- Carries a gripper on the output horn of a wrist-roll servo; the gripper hangs on this part alone.
- Datum: horn face at x = 0, roll axis along x, z square to the gripper's plane.
- Horn: 20 mm across, four M2 threads on a 14 mm circle at 45, 135, 225 and 315°. Pan heads are 4 mm wide and 1.6 mm high.
- Gripper frame: flat plate, top face at z = −1.5, starting at x = 4. Two M3 screws at x = 8, y = ±6, with nuts below the plate.
- Loads: 0.46 N·m bending at the horn in any roll position, 1.2 N·m peak roll torque.
- It must not turn on the horn.
- Indoors, dry. 1,500 pieces a year.

Two faces at right angles must carry 0.46 N·m in a length of 12 mm. A bent bracket would put its bend radius where the screw heads sit, so I mill the part from the end of a 22 mm 6061 bar and part it off.

A disc 2 mm thick lies on the horn. With a 1.6 mm head on it, that ends at x = 3.6, just short of the frame. At worst one screw is on top, and the bending pulls on it with about 0.46 / 0.014 = 33 N. The screws' holes are 2.05 mm, so that the hand hardly turns on the horn.

From the disc a tongue runs out over the frame, from z = −1.5 to 2.5. It is 4 mm thick and nearly the full 22 mm wide, and its upper face stays 0.45 mm below the upper screw heads. Two 3.4 mm holes take the frame's screws.

The model, in FreeCAD:

```python
"""Gripper mount."""

from math import cos, radians, sin

import FreeCAD as App
import Part
from FreeCAD import Vector

SHEET = 2
M3_CLEAR = 3.4
M2_FITTED = 2.05
LOW_HORN = 7
HORN_PCD = 14
LINK_Z = 3.5
FRAME_Z = LINK_Z - LOW_HORN
WRIST_DISC_D, TONGUE_L, TONGUE_T = 22, 12, 4
TONGUE_HOLES = [(8, y) for y in (-6, 6)]


def circle_points(pcd, angles):
    return [(pcd / 2 * cos(radians(a)), pcd / 2 * sin(radians(a))) for a in angles]


HORN_HOLES = circle_points(HORN_PCD, (45, 135, 225, 315))


def rods(points, d, z0, z1, plane=App.Placement()):
    """Round bosses or holes, from z0 to z1 over a plane."""
    return [
        Part.makeCylinder(d / 2, z1 - z0, Vector(x, y, z0)).transformed(plane.toMatrix())
        for x, y in points
    ]


def block(x0, x1, y0, y1, z0, z1):
    return Part.makeBox(x1 - x0, y1 - y0, z1 - z0, Vector(x0, y0, z0))


# x along Y, y along Z, normal along X
END = App.Placement(
    Vector(0, 0, 0),
    App.Rotation(Vector(0, 1, 0), Vector(0, 0, 1), Vector(1, 0, 0)),
)
TONGUE_Z = FRAME_Z + SHEET

part = rods([(0, 0)], WRIST_DISC_D, 0, TONGUE_L, END)[0]
part = part.cut(block(SHEET, TONGUE_L, -15, 15, TONGUE_Z + TONGUE_T, 15))
part = part.cut(block(SHEET, TONGUE_L, -15, 15, -15, TONGUE_Z))
part = part.cut(rods(HORN_HOLES, M2_FITTED, 0, SHEET, END))
part = part.cut(rods(TONGUE_HOLES, M3_CLEAR, -5, 5))

result = part
Part.show(result)
```
